- Top deck of a drone's centre frame: ties four arm roots together and carries the battery tray.
- Datum: craft's centre, nose toward −y.
- Arm roots on the 45° diagonals, 38 wide, radius 60 to 104. Each has M4 threads at radius 68 and 96 and 4 mm dowels at 82, all 13.5 either side of the diagonal.
- M4 standoffs at (±80, ±22). Tray nuts with 4.2 shanks at (±72, ±38).
- End covers' tabs, 12 × 2.5, at x ±30, y −86 and 96.5.
- Hands must reach a 44 square controller at the centre, radios at x ±64, plugs around (0, 46), and a fuse 12 × 42 at (−13, −53).
- A 26 × 12.6 socket rises through at (22, −74.5), and a cable in an 8 mm grommet at (0, 89.7).
- Each arm pushes inward with 1.5 kN.
- 100 a year.

The plate has to carry 1.5 kN from each arm and still leave the electronics within reach. I rout it from 2.5 mm 7075-T6 sheet. If the two dowels take an arm's whole push, each bears 750 N on 4 × 2.5 mm, or 75 MPa, which this alloy carries easily.

The outline is an octagon, 172 × 193, whose slanted sides end flush with the arm roots at radius 104. Its corners have 6 mm radii.

Screw holes are 4.5 and dowel holes 4.1, so the dowels place the arms and the screws only clamp. The cover slots are 3 wide, which gives the tabs 0.25 a side.

Windows open over the controller (56 square), the inner halves of both radios, the plugs and the fuse (22 × 44), all with 8 mm corners that a stout cutter can follow. The socket's window leaves it 0.5 all round, so the deck steadies it. The narrowest strips, between the fuse and controller windows and behind the tail cover's slots, are 3 mm.

CAD program (CadQuery, mm):

```python
"""Upper plate."""

import math
import cadquery as cq

CLEAR = {2: 2.4, 3: 3.4, 4: 4.5, 5: 5.5}
HINGE_R = 156
ARM_ANGLES = (45, 135, 225, 315)
PLATE_T = 2.5
PLATE_SIDE, PLATE_NOSE, PLATE_TAIL, PLATE_CORNER_R = 86, -92, 101, 6
UPPER_WINDOWS = [(0, 0, 56, 56), (52, 0, 22, 34), (-52, 0, 22, 34), (0, 52, 46, 20)]  # over the controller, the radios and the plugs
WINDOW_R = 8
COVER_T = 2.5
NOSE_COVER_Y = -86
TAIL_COVER_Y = 96.5
TAB_X, TAB_W, TAB_PLAY = 30, 12, 0.25
TABS = (TAB_X, -TAB_X)
GROMMET_Y = 89.7
GROMMET_HOLE = 8
NUT_HOLE = 4.2
FORK_OUT = 104 - HINGE_R
FORK_SCREW_X = (68 - HINGE_R, 96 - HINGE_R)
FORK_SCREW_Y = 13.5
DOWEL_X = 82 - HINGE_R
DOWEL_HOLE = 4.1
LEG_TOP_X = 63
BRACKET_SCREW_X = 17
BRACKET_SCREW_Y = 22
TRAY_SCREW = (72, 38)
MAIN_X = -22
MAIN_Y = 74.5
MAIN_W = 26
MAIN_T = 12.6
MAIN_PLAY = 0.5
FUSE_POLES = 30
FUSE_WINDOW = (22, 44)
TERMINAL_X = 13
TERMINAL_Y = 38
FUSE_Y = TERMINAL_Y + FUSE_POLES / 2


def on_plate(holes):
    """Where the holes of all four arm roots lie in the plate."""
    points = []
    for a in ARM_ANGLES:
        c, s = math.cos(math.radians(a)), math.sin(math.radians(a))
        points += [((HINGE_R + x) * c - y * s, (HINGE_R + x) * s + y * c) for x, y in holes]
    return points


def from_board(x, y):
    """Where a point of the circuit board below, which is turned half round and carries fuse and socket, lies in the plate."""
    return -x, -y


FORK_HOLES = [(x, s * FORK_SCREW_Y) for x in FORK_SCREW_X for s in (1, -1)]
FORK_DOWELS = [(DOWEL_X, s * FORK_SCREW_Y) for s in (1, -1)]
FRAME_HOLES = on_plate(FORK_HOLES)
DOWEL_HOLES = on_plate(FORK_DOWELS)
STANDOFF_HOLES = [(i * (LEG_TOP_X + BRACKET_SCREW_X), j * BRACKET_SCREW_Y) for i in (1, -1) for j in (1, -1)]
TRAY_HOLES = [(i * TRAY_SCREW[0], j * TRAY_SCREW[1]) for i in (1, -1) for j in (1, -1)]


def plate_blank():
    """The outline, with the holes for the arm roots' screws and dowels and for the standoffs, and the covers' slots."""
    reach = (HINGE_R + FORK_OUT) * math.sqrt(2)
    half = [(reach + PLATE_NOSE, PLATE_NOSE), (PLATE_SIDE, PLATE_SIDE - reach), (PLATE_SIDE, reach - PLATE_SIDE), (reach - PLATE_TAIL, PLATE_TAIL)]
    return (
        cq.Workplane("XY")
        .polyline(half + [(-x, y) for x, y in reversed(half)])
        .close()
        .extrude(PLATE_T)
        .edges("|Z")
        .fillet(PLATE_CORNER_R)
        .faces(">Z")
        .workplane(origin=(0, 0, PLATE_T))
        .pushPoints(FRAME_HOLES + STANDOFF_HOLES)
        .hole(CLEAR[4])
        .pushPoints(DOWEL_HOLES)
        .hole(DOWEL_HOLE)
        .pushPoints([(x, y) for x in TABS for y in (NOSE_COVER_Y, TAIL_COVER_Y)])
        .slot2D(TAB_W + COVER_T + 2 * TAB_PLAY, COVER_T + 2 * TAB_PLAY)
        .cutBlind(-PLATE_T)
    )


def window(x, y, width, length, radius=WINDOW_R):
    """The body of a window with rounded corners."""
    return cq.Workplane("XY").center(x, y).rect(width, length).extrude(PLATE_T).edges("|Z").fillet(radius)


plate = plate_blank()
for x, y, width, length in UPPER_WINDOWS:
    plate = plate.cut(window(x, y, width, length))
plate = plate.cut(window(*from_board(TERMINAL_X, FUSE_Y), *FUSE_WINDOW))
plate = plate.cut(window(*from_board(MAIN_X, MAIN_Y), MAIN_W + 2 * MAIN_PLAY, MAIN_T + 2 * MAIN_PLAY, 3 + MAIN_PLAY))

result = (
    plate.faces(">Z")
    .workplane(origin=(0, 0, PLATE_T))
    .pushPoints(TRAY_HOLES)
    .hole(NUT_HOLE)
    .pushPoints([(0, GROMMET_Y)])
    .hole(GROMMET_HOLE)
)
```
